A ball pushes the curved rear jaw of a mug press shut, and this part is what the ball bears on. Datum: the jaw's upright axis, with angles counted from the middle of the jaw's opening.

The jaw is aluminium with an outside radius of 61 mm. Two M4 countersunk screws come through it from inside, at 98° and 113°, at the ball's height, and stand 6.2 mm out of its surface. The ball is hard phenolic, 32 mm across, and presses toward the axis with up to 1,000 N.

As the jaw swings, the contact slides from 61° to 81°. Over the whole range of the pressure adjuster it can lie anywhere from 53° to 91°. The contact is greased and warm. The ball must not dent, wander up or down, or run over a screw hole. We build 2,000 stations a year.

A ball on a plain bar touches at a point, and phenolic would suffer. This block has a groove of 17 mm radius, 1 mm more than the ball's, which hugs the ball and holds it at its height. I estimate the contact pressure at about 190 MPa, still to be tested.

The section is constant, so it is extruded in 6063 with the groove in it, rolled in the softer T4 temper to a hoop that fits the jaw's 61 mm radius, aged to T6, sawn into blocks, drilled, tapped M4 and anodised. Rolling stretches the groove's lips by about 9%, and T6 breaks at 8 to 10%, so the ageing comes after. It is 25 mm high and 11 mm thick, with 8 mm left under the 3 mm deep groove.

The arc runs from 49° to 119°. That covers the contact's whole range with a few degrees to spare, and leaves a tail beyond 91° for both screws. Their holes may therefore run through to the groove without the ball ever crossing them. The screw tips stop 1.8 mm below its floor.

CAD program (CadQuery, mm):

```python
"""Pressure block. The groove hugs the ball, and spreads its 1000 N to an estimated 190 MPa.

The origin lies on the jaw's axis at the ball's height, with z along the axis.
The block starts on +X, which is 49 degrees from the middle of the jaw's opening, and runs toward +Y.
The M4 threads are drawn as plain 4 mm holes.
"""

import math

import cadquery as cq

JAW_OUT = 61
BLOCK_T, BLOCK_H, BLOCK_FROM, BLOCK_TO, BLOCK_SCREWS = 8, 25, 49, 119, (98, 113)  # the screws lie beyond the ball's travel
TRACK_R, TRACK_DEPTH = 17, 3  # the greased groove in which the ball bears


def radial(r, angle):
    a = math.radians(angle)
    return cq.Vector(r * math.cos(a), r * math.sin(a), 0)


block_out = JAW_OUT + BLOCK_T + TRACK_DEPTH
track_half = math.sqrt(TRACK_R**2 - (TRACK_R - TRACK_DEPTH) ** 2)  # half the groove's width at its mouth

block = (
    cq.Workplane("XZ")
    .moveTo(JAW_OUT, -BLOCK_H / 2)
    .lineTo(block_out, -BLOCK_H / 2)
    .lineTo(block_out, -track_half)
    .threePointArc((JAW_OUT + BLOCK_T, 0), (block_out, track_half))
    .lineTo(block_out, BLOCK_H / 2)
    .lineTo(JAW_OUT, BLOCK_H / 2)
    .close()
    .revolve(BLOCK_TO - BLOCK_FROM, (0, 0, 0), (0, 1, 0))
)
for a in BLOCK_SCREWS:
    plane = cq.Plane(
        origin=radial(JAW_OUT, a - BLOCK_FROM),
        xDir=cq.Vector(0, 0, 1),
        normal=radial(1, a - BLOCK_FROM),
    )
    block = block.cut(cq.Workplane(plane).circle(2).extrude(BLOCK_T + 1, both=True))

result = block
```
